A robot joint's output carrier is split, and this is the rear half, 600 a year, in grease. Counting depth from the output face, it seats at 96 on three pillar ends that span radius 51 to 115, midway between three crank axes on an 81 mm radius. It supports the rear crank bearings (62 mm cups, backs at 121), the input shaft's rear bearing (85 mm cup, back at 115, must slide for setting) and a main bearing of 240 mm bore, which ends at 122 and has a 2 mm spacer behind it. Gears turn past from 137 on. It carries 5,500 Nm, half the peak torque, and holds the output in against 8,820 Nm of tilt and 24,500 N of pull.

Pull and tilt arrive through the main bearing, so the disc ends in a lip of 260 mm diameter, 12 mm thick, behind the spacer. I estimate 160 MPa at its 1 mm root radius under the tilt, which asks for steel: 42CrMo4, cast in sand, quenched and tempered.

Six M16 screws at 98 mm radius clamp it to the pillars. At 100 kN each and 0.15 friction they hold 8.8 kNm against 5.5. Their heads sink to a seat at depth 119 and end at 135, so the gears pass clear. Three taper pins fix the position, and their holes are ground through both halves at once.

The crank bores run straight through, so the half passes over cranks that already carry their bearing cones. Cups, shims and circlips follow from behind, with grooves for the circlips in all four bores. Three M10 threads over the pillars push the half off again.

The model, in build123d:

```python
"""Rear carrier."""

import math
from build123d import *

BREAK = 0.5  # usual chamfer of a turned edge
LEAD = 1  # lead-in of seats and bores
MOUTH = 0.3  # chamfer of drilled holes
M5 = {30: 0.015, 60: 0.02, 240: 0.035}  # over size of a bearing's seat on a shaft
N7 = 0.035  # under size of a bore that a bearing is pressed into
DRILL_POINT = 140
JACK_M = 10
DISC_ROOM = 20
MIDDLE = 74  # where the two discs meet
DISCS_BACK = MIDDLE + DISC_ROOM
WASHER_T = 2
ROOM_BACK = DISCS_BACK + WASHER_T
MODULE = 1.5
SUN_TEETH = 36
PLANET_TEETH = 72
CRANKS, CRANK_R = 3, MODULE * (SUN_TEETH + PLANET_TEETH) / 2
CRANK_ANGLES = [k * 360 / CRANKS for k in range(CRANKS)]
PILLAR_ANGLES = [a + 180 / CRANKS for a in CRANK_ANGLES]
MAIN_BORE = 240
MAIN_W = 28
MAIN_BACK = DISCS_BACK + MAIN_W
MAIN_SEAT_D = MAIN_BORE + M5[MAIN_BORE]
SHOULDER_D, SHOULDER_ROOT, SPACER_T = 260, 1, 2  # the spacer is ground to the gauged stack before the carrier is closed, which sets the preload
CRANK_BEARING = dict(bore=30, od=62, width=25, cone=25, cup=19.5, roller=7.5, rollers=16, angle=14, lean=12)  # 33206
INPUT_BEARING = dict(bore=60, od=85, width=17, cone=17, cup=14, roller=5.5, rollers=32, angle=12.5, lean=11.6)  # 32912
CRANK_BORE = CRANK_BEARING["od"] - N7
CENTRE_BORE = INPUT_BEARING["od"]
CRANK_CUP_BACK = ROOM_BACK + CRANK_BEARING["width"]
INPUT_CUP_BACK = 115
SHIM_T = 1.5
CRANK_BORE_CLIP = dict(t=2, groove=65, slot=2.15, lug=7.3, wide=5.5, hole=2.5, gap=8.1)
CENTRE_BORE_CLIP = dict(t=3, groove=88.5, slot=3.15, lug=8.6, wide=7.2, hole=3.5, gap=10)
REAR_SHOULDER, REAR_BACK = MAIN_BACK + SPACER_T, 136  # the lip between them holds the output in: 160 MPa at its root under the rated tilt
TIE_R = 98
TIE_SPREAD = 13
TIE_HOLE = 17.5
TIE_SEAT_D = 26
TIE_SEAT = 119
TIE_ANGLES = [a + side * TIE_SPREAD for a in PILLAR_ANGLES for side in (-1, 1)]
TAPER_D = 16
TAPER = 1 / 50
TAPER_R, TAPER_FRONT, TAPER_DRIVEN = 70, 70, 1  # each is driven this far past first touch; alone they carry the rear half's share of the peak torque
LIFT_R = 106  # jacking threads over the pillars, which lift the rear carrier off
REAR_CARRIER = [
    (CENTRE_BORE, ROOM_BACK, LEAD), (MAIN_SEAT_D, ROOM_BACK, LEAD), (MAIN_SEAT_D, REAR_SHOULDER, -SHOULDER_ROOT), (SHOULDER_D, REAR_SHOULDER, BREAK),
    (SHOULDER_D, REAR_BACK, BREAK), (CENTRE_BORE, REAR_BACK, LEAD)]
CENTRE_GROOVE = (CENTRE_BORE_CLIP["groove"], INPUT_CUP_BACK + SHIM_T + CENTRE_BORE_CLIP["t"] - CENTRE_BORE_CLIP["slot"], CENTRE_BORE_CLIP["slot"])
CRANK_BORE_GROOVE = (CRANK_BORE_CLIP["groove"], CRANK_CUP_BACK + SHIM_T + CRANK_BORE_CLIP["t"] - CRANK_BORE_CLIP["slot"], CRANK_BORE_CLIP["slot"])
ON_BASE = (Align.CENTER, Align.CENTER, Align.MIN)


def polar(radius, angle):
    return radius * math.cos(math.radians(angle)), radius * math.sin(math.radians(angle))


def around(radius, angles, z=0):
    return [(*polar(radius, a), z) for a in angles]


def half_section(corners):
    """The face to revolve about z, with its chamfers and radii."""
    with BuildSketch(Plane.XZ) as section:
        Polygon(*[(d / 2, z) for d, z, *_ in corners], align=None)
        for d, z, edge in (c for c in corners if len(c) == 3):
            corner = section.vertices().sort_by_distance((d / 2, z))[0]
            if edge > 0:
                chamfer(corner, edge)
            else:
                fillet(corner, -edge)
    return section.sketch


def groove_section(groove, from_d):
    floor, front, width = groove
    return half_section([(floor, front), (from_d, front), (from_d, front + width), (floor, front + width)])


def hole(steps, mouth=0, point=False):
    """A hole's room, from its mouth along +z: steps of (diameter, depth), a chamfer at the mouth, and a drill's point."""
    corners, z = [(0, 0), (steps[0][0] + 2 * mouth, 0)] if mouth else [(0, 0)], mouth
    for d, depth in steps:
        corners += [(d, z), (d, depth)]
        z = depth
    tip = steps[-1][0] / 2 / math.tan(math.radians(DRILL_POINT / 2)) if point else 0
    with BuildPart() as room:
        revolve(half_section([*corners, (0, z + tip)]), axis=Axis.Z)
    return room.part


def taper_bore(z):
    """Diameter of a taper pin's hole at that depth."""
    return TAPER_D + TAPER * (z - TAPER_FRONT - TAPER_DRIVEN)


def taper_hole(front, back):
    """The part of a taper pin's hole between two depths, with a lead-in at the back."""
    with BuildPart() as room:
        revolve(half_section([(0, front), (taper_bore(front), front), (taper_bore(back - BREAK), back - BREAK), (taper_bore(back) + 2 * BREAK, back), (0, back)]), axis=Axis.Z)
    return room.part


def from_behind(places):
    return [Location(p, (180, 0, 0)) for p in places]


thick = REAR_BACK - ROOM_BACK
with BuildPart() as carrier:
    revolve(half_section(REAR_CARRIER), axis=Axis.Z)
    revolve(groove_section(CENTRE_GROOVE, 0), axis=Axis.Z, mode=Mode.SUBTRACT)
    with Locations(*from_behind(around(CRANK_R, CRANK_ANGLES, REAR_BACK))):
        add(hole([(CRANK_BORE, thick)], BREAK), mode=Mode.SUBTRACT)
    with Locations(*around(CRANK_R, CRANK_ANGLES, CRANK_BORE_GROOVE[1])):
        Cylinder(CRANK_BORE_GROOVE[0] / 2, CRANK_BORE_GROOVE[2], align=ON_BASE, mode=Mode.SUBTRACT)
    with Locations(*around(TAPER_R, PILLAR_ANGLES)):
        add(taper_hole(ROOM_BACK, REAR_BACK), mode=Mode.SUBTRACT)
    with Locations(*from_behind(around(LIFT_R, PILLAR_ANGLES, REAR_BACK))):
        add(hole([(JACK_M, thick)], MOUTH), mode=Mode.SUBTRACT)
    with Locations(*around(TIE_R, TIE_ANGLES, REAR_BACK)):
        CounterBoreHole(TIE_HOLE / 2, TIE_SEAT_D / 2, REAR_BACK - TIE_SEAT, thick)

result = carrier.part
```
